A robot carries two grippers back to back on a yoke. This part holds the yoke away from the robot's tool face. Datum: tool face and axis.

- Tool face to ISO 9409-1-50-4-M6: recess Ø31.5 × 6 mm, four M6 threads on Ø50 at 45°, and a Ø6 pin at 0° on the same circle, 7 mm proud.
- Yoke's back face at 84 mm: recess Ø40 mm, M6 holes in line with the threads, and a pin like the first. The yoke's long screws reach the tool face's threads.
- The grippers' bases pass on both sides, 32 mm from the axis.
- Moment 12 N m, in any direction.
- As light as the joint allows; oil and chips.
- Yearly quantity 200.

Between the two grippers there is a gap of 64 mm, and the tool face's own spigot is 63 mm, so a 63 mm round fits with 0.5 mm to spare each side. That makes it a turned part, in 6061 for weight, anodised.

Each end has a 4 mm pilot, 31.46 mm for the tool face and 39.96 mm for the yoke, and a hole for the pin, so both faces are centred and clocked. The four screw holes are drilled from both ends to meet in the middle, as 84 mm is long for a 6.6 mm drill.

The bore is 36 mm. It leaves 3.7 mm of metal inside the screw holes. Near the tool face it narrows to 25 mm, because the smaller pilot needs a wall.

Strength is no issue: 12 N m over two opposite screws, 50 mm apart, adds at most 240 N a screw.

CAD program (build123d, mm):

```python
"""Gripper spacer."""

import math
from typing import NamedTuple
from build123d import *

CLEARANCE = {2.5: 2.9, 3: 3.4, 4: 4.5, 5: 5.5, 6: 6.6, 8: 9, 10: 11}
SUNK_HEAD = 2.24  # ISO 10642: head across, in thread diameters
SLIP = 0.02  # play of a pilot, on the radius
LEAD = 0.5  # lead-in chamfer
ISO_SPIGOT_R = 31.5
ISO_RECESS_R = 15.75
ISO_CIRCLE_R = 25
ISO_PIN = 6
ISO_PIN_DEPTH = 7
SPACER_LENGTH = 84
SPACER_PILOT, SPACER_THROAT_R, SPACER_FLOOR, SPACER_BORE_R, YOKE_RECESS_R = 4, 12.5, 3, 18, 20
Z = Vector(0, 0, 1)


def polar(radius, angle, z=0):
    return Vector(radius * math.cos(math.radians(angle)), radius * math.sin(math.radians(angle)), z)


def around(count, first=0):
    return [first + 360 * k / count for k in range(count)]


def outline(points, plane=Plane.XZ):
    """A closed sketch through points; a third number rounds that corner."""
    with BuildSketch(plane) as sketch:
        Polygon(*[point[:2] for point in points], align=None)
        for u, v, radius in (point for point in points if len(point) == 3):
            fillet(sketch.vertices().sort_by_distance((u, v, 0))[0], radius)
    return sketch.sketch


def turned(profile):
    """A body of revolution about Z through (radius, z) points."""
    with BuildPart() as body:
        revolve(outline(profile), Axis.Z)
    return body.part


class Drilling(NamedTuple):
    """A drilled hole: depth is that of the full diameter, sink the countersink across."""
    at: Vector
    along: Vector
    d: float
    depth: float
    sink: float = 0
    thread: float = 0
    thread_depth: float = 0
    pitch: float = 0
    reamed: bool = False


def clear(at, along, size, wall, sunk=False):
    return Drilling(Vector(at), along, CLEARANCE[size], wall + 0.5, SUNK_HEAD * size * sunk)


def drill(holes):
    """Cuts the holes from the part that is being built."""
    cutters = []
    for hole in holes:
        r, mouth_r = hole.d / 2, (hole.thread or hole.d) / 2
        mouth = [(hole.sink / 2 + 0.2, -0.2), (mouth_r, hole.sink / 2 - mouth_r)] if hole.sink else [(mouth_r, -0.2)]
        if hole.thread:
            mouth += [(mouth_r, hole.thread_depth), (r, hole.thread_depth)]
        cutter = turned([(0, -0.2), *mouth, (r, hole.depth), (0, hole.depth + 0.6 * r)])
        cutters.append(Plane(hole.at, z_dir=hole.along).location * Rot(0, 0, 45) * cutter)
    add(cutters, mode=Mode.SUBTRACT)


ISO_ANGLES = around(4, 45)


def spacer_profile():
    def end(bore_r, r):
        return [(bore_r, -SPACER_PILOT), (r - LEAD, -SPACER_PILOT), (r, LEAD - SPACER_PILOT), (r, 0), (ISO_SPIGOT_R - LEAD, 0), (ISO_SPIGOT_R, LEAD)]

    return [*end(SPACER_THROAT_R, ISO_RECESS_R - SLIP), *((r, SPACER_LENGTH - z) for r, z in reversed(end(SPACER_BORE_R, YOKE_RECESS_R - SLIP))),
            (SPACER_BORE_R, SPACER_FLOOR), (SPACER_THROAT_R, SPACER_FLOOR)]


def spacer_holes():
    ends = ((0, Z), (SPACER_LENGTH, -Z))
    return [*(clear(polar(ISO_CIRCLE_R, angle, z), way, 6, SPACER_LENGTH / 2) for z, way in ends for angle in ISO_ANGLES),
            *(Drilling(Vector(ISO_CIRCLE_R, 0, z), way, ISO_PIN + 0.2, ISO_PIN_DEPTH + 0.2, ISO_PIN + 0.8) for z, way in ends)]


with BuildPart() as spacer:
    revolve(outline(spacer_profile()), Axis.Z)
    drill(spacer_holes())

result = spacer.part
```
